- Forearm of a robot that carries 360 kg; it swings about the elbow and holds the wrist.
- Datum: the wrist's roll axis (x forward), under the elbow axis, which runs along y at z = 55. Sizes in mm.
- Elbow reducer: flange 470 across against y = −165, body 380, 20 M16 on a 430 circle.
- Elbow motor opposite, at y = 110: pilot 180, four M12 on 215. Its shaft crosses the arm in oil.
- Three wrist motors at x = −365, z = 160, 0 and −160: pilot 130, four M10 on 165. Their shafts run forward to z = 75, 0 and −66 at x = 330 and must stay dry.
- Wrist reducer at x = 598: body 252, 20 M10 on 288.
- Elbow stops: two buffers 40 square, each on one M8, 266 from the elbow axis at y = −186, at −6° and 77° from x toward z. They take 0.2 kJ.
- Also on the arm: an M10 zeroing cartridge 258 from the elbow axis, a cable clamp on two M8 96 apart, and three M5 tie mounts. The wrist's two oil plugs, at x = 519 above and below, must be reached through the wall.
- Standing moment at the elbow 7.8 kN m; drive peak 26 kN m.
- Every kilogram here loads elbow and shoulder. Spray and dust. 1,500 a year.

Weight beyond the elbow decides the material: A356 aluminium, cored in sand and aged to T6. The arm is a closed tube with a 17 mm wall. At x = 400 it is about 304 mm across, and 5.7 kN m bends it to only about 5.5 MPa, so stiffness matters more than strength.

The elbow reducer sits in a pot cast into one side. An oil-tight tube of 37 mm radius leads from there to the motor. It crosses between the upper and middle wrist shafts, so the rest of the hollow stays dry. With the arm level, a leak runs to the rear, where the floor falls to about −217. The M18 drain plug therefore stands in a boss under the floor at x = −310, y = 0, and its hole enters at about −212; under 20 ml lies too low to run out. A hole in the side at z = −104 would show nothing before oil covered the lower motor's shaft at −160.

Aluminium needs long threads: 38 mm for the M16 screws and 23 mm for the wrist reducer's M10. The elbow motor's pad is cored down to wall thickness, with a boss behind each screw, to avoid a heavy spot in the casting. An 80 mm hand hole lets a fitter guide the shafts onto their splines.

The part in FreeCAD (millimetres):

```python
"""Arm."""

import math
import FreeCAD as App
import Part
from FreeCAD import Vector

ELBOW_DROP = 55
STOCK = 4  # machining stock on castings
DRAFT = 2
LEAD = 0.5  # lead-in chamfer
GAUGE_REACH = 26
PITCH = {5: 0.8, 8: 1.25, 10: 1.5, 12: 1.75, 16: 2, 18: 1.5}
ARM_WALL, ARM_REAR, ARM_SEAM, ARM_FRONT, ARM_R = 17, -365, 500, 598, 155
ARM_ROWS = [(ARM_REAR - STOCK, -244, 244, -88, 88, 7, 0), (-315, -235, 242, -96, 96, 5.5, 0), (-160, -197, 210, -104, 104, 4.2, 0),
            (0, -174, 198, -112, 114, 4, 0), (130, -166, 196, -116, 128, 3.5, 0), (260, -161, 182, -140, 146, 2.7, 0),
            (400, -156, 160, -151, 152, 2.15, 0), (ARM_SEAM + 10, -152, 152, -152, 152, 2, 0)]
A3_MOTOR_Y, WRIST_MOTOR_PITCH = 110, 160
A3_BUFFERS, A3_BUFFER_R = (-6, 77), 266
ROOT_PLUG_X = 519
REDUCER = {
    "A3": {"body": 190, "flange": 235, "far": 67, "case_ring": (215, 20, 0)},
    "A4": {"body": 126, "case_ring": (144, 20, 0)}}
MAIN_MOTOR = {"pilot": 180, "circle": 215, "screw": 12}
WRIST_MOTOR = {"pilot": 130, "circle": 165, "screw": 10}
CLAMP_SPREAD = 48
X, Y, Z = Vector(1, 0, 0), Vector(0, 1, 0), Vector(0, 0, 1)
FLIP = App.Placement(Vector(), App.Rotation(X, 180))


def facing(origin, way, across=None):
    """A frame whose z points that way."""
    if across is None:
        across = Y if abs(way.x) > 0.99 else X
    return App.Placement(Vector(*origin), App.Rotation(across, way.cross(across), way, "ZXY"))


def shift(x, y, z):
    return App.Placement(Vector(x, y, z), App.Rotation())


def spin(degrees):
    return App.Placement(Vector(), App.Rotation(Z, degrees))


def up(at, z):
    return at * shift(0, 0, z)


def placed(shape, at):
    return shape.transformed(at.toMatrix())


def ring(at, radius, count, first=0):
    return [at * spin(first + 360 * k / count) * shift(radius, 0, 0) for k in range(count)]


def polar(radius, degrees):
    return radius * math.cos(math.radians(degrees)), radius * math.sin(math.radians(degrees))


A3_FACE = -232
SIDE = facing((0, 0, 0), -Y)  # the side view: x, z, and depth toward -y, the elbow reducer's side


def polygon(points):
    corners = [Vector(*p) for p in points]
    return Part.Face(Part.makePolygon(corners + corners[:1]))


def corners_of(points):
    """Each corner, the ways to its two neighbours, and half the angle between them."""
    found = []
    for k, p in enumerate(points):
        a = (points[k - 1] - p).normalize()
        b = (points[(k + 1) % len(points)] - p).normalize()
        found.append((p, a, b, a.getAngle(b) / 2))
    return found


def outline(points, radii):
    """A closed wire through the points, each corner rounded to its radius."""
    stops = []
    for (p, a, b, half), radius in zip(corners_of(points), radii):
        back = radius / math.tan(half)
        middle = p + (a + b).normalize() * (radius / math.sin(half) - radius)
        stops.append((p + a * back, middle, p + b * back))
    edges = []
    for stop, following, radius in zip(stops, stops[1:] + stops[:1], radii):
        if radius:
            edges.append(Part.Arc(*stop).toShape())
        edges.append(Part.LineSegment(stop[2], following[0]).toShape())
    return Part.Wire(edges)


def inset(points, radius, distance):
    """The corners and radii of a rounded outline moved inward."""
    area = sum(a.cross(b).z for a, b in zip(points, points[1:] + points[:1]))
    moved, radii = [], []
    for p, a, b, half in corners_of(points):
        inward = math.copysign(distance, area * b.cross(a).z)
        moved.append(p + (a + b).normalize() * (inward / math.sin(half)))
        radii.append(radius - inward)
    return moved, radii


def turn(points, at):
    """Revolves an outline of (radius, z) about the frame's z."""
    return placed(polygon([(r, 0, z) for r, z in points]).revolve(Vector(), Z, 360), at)


def flowing(points, at, reach=18):
    """The same for a cast face: each gentle bend of the outline is filleted so far along its two sides."""
    points = [Vector(r, 0, z) for r, z in points]
    radii = [0]
    for a, b, c in zip(points, points[1:], points[2:]):
        before, after = b - a, c - b
        bend = before.getAngle(after)
        if 3 < math.degrees(bend) < 70:
            radii.append(math.floor(min(reach, 0.45 * before.Length, 0.45 * after.Length) / math.tan(bend / 2)))
        else:
            radii.append(0)
    radii.append(0)
    return placed(Part.Face(outline(points, radii)).revolve(Vector(), Z, 360), at)


def disc(radius, z0, z1, at):
    return turn([(0, z0), (radius, z0), (radius, z1), (0, z1)], at)


def boss(at, radius, height):
    """A drafted boss under a face that is machined."""
    return turn([(0, STOCK), (radius, STOCK), (radius + (height + STOCK) * math.tan(math.radians(2 * DRAFT)), -height), (0, -height)], at)


def slab(face, z0, z1, at):
    return placed(face.extrude(Z * (z1 - z0)), up(at, z0))


def drafted_slab(points, radius, z0, z1, at, taper=DRAFT):
    """A slab with rounded corners that narrows from z0 to z1."""
    points = [Vector(x, y, 0) for x, y in points]
    foot = outline(points, [radius] * len(points))
    head = outline(*inset(points, radius, abs(z1 - z0) * math.tan(math.radians(taper))))
    head.translate(Z * (z1 - z0))
    return placed(Part.makeLoft([foot, head], True, True), up(at, z0))


def rounded_outline(points, radius):
    return Part.Face(outline([Vector(x, y, 0) for x, y in points], [radius] * len(points)))


def oblong(width, height):
    return [(-width / 2, -height / 2), (width / 2, -height / 2), (width / 2, height / 2), (-width / 2, height / 2)]


def drill_point(d):
    """Carbide drills have a 140 degree point."""
    return d / 2 * math.tan(math.radians(20))


def seat(at, d, depth=0, clear=2 * STOCK, lead=0):
    """A round face or bore, kept clear so far above."""
    r = d / 2
    mouth = [(r, -lead), (r + lead + 0.2, 0.2), (r, 0.2)] if lead else []
    return "seat", turn([(0, -depth), (r, -depth), *mouth, (r, clear), (0, clear)], at)


def drilled(at, d, depth):
    r = d / 2
    return "drill", turn([(0, -depth - drill_point(d)), (r, -depth), (r, 1), (0, 1)], at)


def tapped(places, thread, depth):
    r, core, deep = thread / 2, (thread - PITCH[thread]) / 2, depth + 3 * PITCH[thread]
    points = [(0, -deep - drill_point(2 * core)), (core, -deep), (core, -depth), (r, -depth), (r, 1), (0, 1)]
    return [("tap", turn(points, at)) for at in places]


def machine(part, cuts):
    """Takes the seats, then the drilled holes out of the piece one by one, then the tapped holes together."""
    for wanted in ("seat", "drill"):
        for kind, tool in cuts:
            if kind == wanted:
                part = part.cut(tool)
    return part.cut([tool for kind, tool in cuts if kind == "tap"])


def bore(at, d, depth):
    return seat(at, d, depth, lead=2 * LEAD)


def motor_screws(at, motor):
    return ring(at, motor["circle"] / 2, 4, 45)


def motor_seat(at, motor, depth):
    return [bore(at, motor["pilot"], depth), *tapped(motor_screws(at, motor), motor["screw"], 22)]


def clamp_screws(at):
    return [at * shift(0, side * CLAMP_SPREAD, 0) for side in (-1, 1)]


def clamp_pad(at, height):
    return drafted_slab(oblong(44, 2 * CLAMP_SPREAD + 34), 16, -height, STOCK, at)


def clamp_seat(at):
    return [seat(at, 2 * CLAMP_SPREAD + 42, clear=40), *tapped(clamp_screws(at), 8, 15)]


def tie_seat(at):
    return [seat(at, 40), *tapped([at], 5, 11)]


def plug_seat(at, through, face=44):
    return [seat(at, face), *tapped([at], 18, 14), drilled(at * spin(45), 10, through)]


def spline(points, start, end):
    """A smooth cubic through the points at parameters 0, 1, 2..., with these derivatives at its ends."""
    last = len(points) - 1
    slopes, factors = [start], [0]
    for i in range(1, last):
        factor = 1 / (4 - factors[-1])
        slopes.append(((points[i + 1] - points[i - 1]) * 3 - slopes[-1]) * factor)
        factors.append(factor)
    slopes.append(end)
    for i in range(last - 1, 0, -1):
        slopes[i] = slopes[i] - slopes[i + 1] * factors[i]
    poles = [points[0], points[0] + start * (1 / 3)]
    for i in range(1, last):
        poles.append(points[i] * 2 - points[i + 1] + (slopes[i] * 2 + slopes[i + 1]) * (1 / 3))
    poles += [points[last] - end * (1 / 3), points[last]]
    curve = Part.BSplineCurve()
    curve.buildFromPolesMultsKnots(poles, [4] + [1] * (last - 1) + [4], [float(k) for k in range(last + 1)], False, 3)
    return curve.toShape()


def section(x, y0, y1, z0, z1, n, mid, slope):
    """The outline across x: y0 to y1 wide at height mid, z0 to z1 high, of fullness n, leaning in from mid by the draft."""
    y, half, edges = (y0 + y1) / 2, (y1 - y0) / 2, []
    for high in (z1 - mid, z0 - mid):
        lean = min(slope * abs(high), 0.6 * half)
        turns = [k * math.pi / 400 for k in range(401)]
        rise = [abs(math.sin(t)) ** (2 / n) if 0 < k < 400 else 0 for k, t in enumerate(turns)]
        fine = [complex(y + (half - lean * r) * math.copysign(abs(math.cos(t)) ** (2 / n), math.cos(t)), mid + high * r) for t, r in zip(turns, rise)]
        run = [0]
        for a, b in zip(fine, fine[1:]):
            run.append(run[-1] + abs(b - a))
        points = [fine[0]]
        for k in range(1, 12):
            s = run[-1] * k / 12
            i = sum(1 for r in run if r <= s) - 1
            points.append(fine[i] + (fine[i + 1] - fine[i]) * ((s - run[i]) / (run[i + 1] - run[i])))
        points.append(fine[-1])
        ways = [Vector(0, -lean, way * high).normalize() * (run[-1] / 12) for way in (1, -1)]
        edges.append(spline([Vector(x, p.real, p.imag) for p in points], *ways))
    return Part.Wire(edges)


def even(rows):
    """Rows at even steps, on curves that pass through the given ones without overshoot."""
    steps = [math.hypot(b[0] - a[0], max(abs(v - u) for u, v in zip(a[1:5], b[1:5]))) for a, b in zip(rows, rows[1:])]
    rates = [[(v - u) / h for u, v in zip(a, b)] for a, b, h in zip(rows, rows[1:], steps)]
    slopes = [rates[0], *([2 * p * q / (p + q) if p * q > 0 else 0 for p, q in zip(a, b)] for a, b in zip(rates, rates[1:])), rates[-1]]
    out, count = [], min(max(round(sum(steps) / 35), 16), 40)
    for i in range(count):
        s, k = i * sum(steps) / (count - 1), 0
        while k < len(steps) - 1 and s > steps[k]:
            s, k = s - steps[k], k + 1
        t, h = s / steps[k], steps[k]
        out.append([(1 + 2 * t) * (1 - t) ** 2 * a + t * (1 - t) ** 2 * h * p + t * t * (3 - 2 * t) * b + t * t * (t - 1) * h * q
                    for a, b, p, q in zip(rows[k], rows[k + 1], slopes[k], slopes[k + 1])])
    return out


def sculpted(rows, at, wall=0):
    """A smooth solid along x through rows (x, y0, y1, z0, z1, fullness, parting); with a wall, the room inside it."""
    def slope(rows, k, i):
        a, b = rows[max(k - 1, 0)], rows[min(k + 1, len(rows) - 1)]
        return (b[i] - a[i]) / (b[0] - a[0])

    rows = even([(r[0], *[r[i] + wall * math.hypot(1, slope(rows, k, i)) * (1 if i % 2 else -1) for i in range(1, 5)], *r[5:])
                 for k, r in enumerate(rows)])
    steep = [min(math.hypot(1, max(abs(slope(rows, k, i)) for i in (1, 2))), 4) for k in range(len(rows))]
    wires = [section(*r, math.tan(math.radians(DRAFT)) * s) for r, s in zip(rows, steep)]
    return placed(Part.makeLoft(wires, True, False, False, 8), at)


def buffer_seats(hub, radius, depth, angles):
    """The seats of the two stop buffers, facing away from each other."""
    return [hub * spin(a) * facing((radius, 0, depth), Y * side) for a, side in zip(angles, (-1, 1))]


A3_GAUGE_R, A3_NOTCH_Y = 258, -150
ELBOW = facing((0, 0, ELBOW_DROP), -Y)
A3_MOTOR = facing((0, A3_MOTOR_Y, ELBOW_DROP), Y, -X)
WRIST_MOTORS = {axis: facing((ARM_REAR, 0, k * WRIST_MOTOR_PITCH), -X) for axis, k in (("A4", 1), ("A5", -1), ("A6", 0))}
ARM_CAP = facing((278, 146, 0), Y)
ARM_PLUG = facing((-310, 0, -242), -Z)  # under the floor's low rear end: it drains the dry hollow, and shows a leak of the shaft seals
ARM_THREAD = facing((306, 120, 122), Y)  # for a dress pack
A3_PLUG_Y, A3_WAY_R = -70, 157
A3_PLUGS = [facing((0, A3_PLUG_Y, 270), Z), facing((0, A3_PLUG_Y, -176), -Z)]  # filler and drain, drilled to the floor of the pot
ROOT_PORTS = [facing((ROOT_PLUG_X, 0, side * (ARM_R - 2)), Z * side) for side in (1, -1)]  # capped holes over the A4 oil plugs
A3_GAUGE = ELBOW * spin(256.5) * shift(A3_GAUGE_R, 0, -A3_NOTCH_Y - GAUGE_REACH) * FLIP
ARM_CLAMP = facing((285, -55, 182), Z, Y)
ARM_TIES = [facing((112, 72, 192), Z, -X), facing((-70, 76, 192), Z, -X), facing((-212, 106, 70), Y, -Z)]
A3_BUFFER_SEATS = buffer_seats(ELBOW, A3_BUFFER_R, 186, A3_BUFFERS)


def arm_casting():
    front, a3 = facing((0, 0, 0), X), REDUCER["A3"]
    face = -A3_FACE - a3["far"] + STOCK
    part = sculpted(ARM_ROWS, SIDE)
    part = part.fuse(turn([(0, ARM_SEAM - 3), (ARM_R - 5, ARM_SEAM - 3), (ARM_R, ARM_SEAM + 2), (ARM_R, 552), (ARM_R - 2, 555), (ARM_R, 558),
                           (ARM_R, ARM_FRONT + STOCK), (0, ARM_FRONT + STOCK)], front))
    part = part.cut(sculpted([(ARM_REAR + 30, *ARM_ROWS[1][1:]), *ARM_ROWS[2:]], SIDE, ARM_WALL))
    part = part.cut(turn([(0, ARM_SEAM), (131, ARM_SEAM), (131, 540), (122, 552), (122, ARM_FRONT + 10), (0, ARM_FRONT + 10)], front))
    # pot of the A3 reducer, and the oil-tight tube for its input shaft
    part = part.fuse(flowing([(0, 60), (170, 60), (204, 72), (212, 98), (a3["flange"], 110), (a3["flange"] + 2, face), (0, face)], ELBOW))
    # the motor's pad is cored down to the wall's thickness, and has a boss behind each screw
    pilot, floor = MAIN_MOTOR["pilot"] / 2 - STOCK, STOCK - 12
    part = part.fuse(slab(rounded_outline(oblong(204, 204), 24), floor - ARM_WALL, STOCK, A3_MOTOR))
    for at in motor_screws(A3_MOTOR, MAIN_MOTOR):
        part = part.fuse(turn([(0, -20), (16, -20), (13, -34), (0, -34)], at))
    part = part.cut(turn([(0, 2 * STOCK), (pilot, 2 * STOCK), (pilot - 2, floor), (0, floor)], A3_MOTOR))
    part = part.fuse(disc(37, -A3_MOTOR_Y + 10, 70, ELBOW))
    for at in A3_PLUGS:
        part = part.fuse(boss(at, 17, abs(at.Base.z - ELBOW_DROP) - A3_WAY_R + 14))
    part = part.cut(turn([(0, -130), (27, -130), (27, 84), (a3["body"] - 14, 84), (a3["body"] - STOCK, 90), (a3["body"] - STOCK, 180), (0, 180)], ELBOW))
    for at in WRIST_MOTORS.values():  # cored small, so that the webs round them feed the wall's corners
        part = part.cut(disc(WRIST_MOTOR["pilot"] / 2 - 3 * STOCK, -40, 10, at))
    for angle, side, tip in zip(A3_BUFFERS, (1, -1), (294, 330)):
        at = ELBOW * spin(angle)
        crest = [(tip - 6, 30 * side), (tip - 36, 62 * side)]
        horn = [Vector(x, y, 0) for x, y in [(200, 0), (tip, 0), *crest, polar(215, 28 * side)]]
        part = part.fuse(slab(Part.Face(outline(horn, [0, 0, 35, 35, 0])), 117, 163, at))
        pocket = [(246, 11 * side), (tip - 12, 11 * side), (tip - 18, 29 * side), (tip - 42, 52 * side), polar(246, 17 * side)]
        part = part.cut(drafted_slab(pocket, 5, 114, 124, at, 15))
        part = part.fuse(slab(polygon([(196, 0), (280, 0), (274, 18 * side), (196, 18 * side)]), 92, 126, at))
        part = part.fuse(slab(polygon([(241, 0), (292, 0), (286, 28 * side), polar(243, 14 * side)]), 150, 208, at))
    part = part.fuse(boss(ARM_CAP, 56, 20))
    part = part.cut(disc(36, -40, 10, ARM_CAP))
    part = part.fuse(boss(ARM_PLUG, 19, 16))
    part = part.fuse(boss(ARM_THREAD, 9, 22))
    part = part.fuse(slab(rounded_outline([(-70, -112), (17, -12), (17, 12), (-44, 62), (-70, 0)], 8), -22, 0, A3_GAUGE))  # web of the zeroing cartridge
    part = part.fuse(drafted_slab([(-225, -186), (-338, -218), (-348, -172), (-245, -148)], 14, -78, -97, SIDE))  # pad for the rating plate
    part = part.fuse(clamp_pad(ARM_CLAMP, 34))
    for at, height in zip(ARM_TIES, (30, 36, 12)):
        part = part.fuse(boss(at, 17, height))
    return part.removeSplitter()


def arm_cuts():
    a3, a4 = REDUCER["A3"], REDUCER["A4"]
    side, front = facing((0, A3_FACE + a3["far"], ELBOW_DROP), -Y), facing((ARM_FRONT, 0, 0), X)
    return [seat(side, 2 * a3["flange"] + 8), bore(side, 2 * a3["body"], 85), *tapped(ring(side, *a3["case_ring"]), 16, 38),
            seat(A3_MOTOR, 274, clear=12), *motor_seat(A3_MOTOR, MAIN_MOTOR, 12), seat(ARM_CAP, 120), bore(ARM_CAP, 80, 30),
            *plug_seat(ARM_PLUG, 36), seat(ARM_THREAD, 24), *tapped([ARM_THREAD], 8, 12), *tapped([up(A3_GAUGE, -22) * FLIP], 10, 26),
            seat(front, 2 * ARM_R + 8), bore(front, 2 * a4["body"], 58), *tapped(ring(front, *a4["case_ring"]), 10, 23),
            seat(WRIST_MOTORS["A6"], 540), *[cut for at in WRIST_MOTORS.values() for cut in motor_seat(at, WRIST_MOTOR, 32)],
            *[cut for at in A3_PLUGS for cut in plug_seat(at, abs(at.Base.z - ELBOW_DROP) - A3_WAY_R)],
            *[drilled(at, 12, 10) for at in ring(up(side, -85), A3_WAY_R, 2, 90)],
            *[cut for at in ROOT_PORTS for cut in (seat(at, 44), bore(at, 32, 26))],
            *clamp_seat(ARM_CLAMP), *[cut for at in ARM_TIES for cut in tie_seat(at)], *tapped(A3_BUFFER_SEATS, 8, 15)]


result = machine(arm_casting(), arm_cuts())
Part.show(result)
```
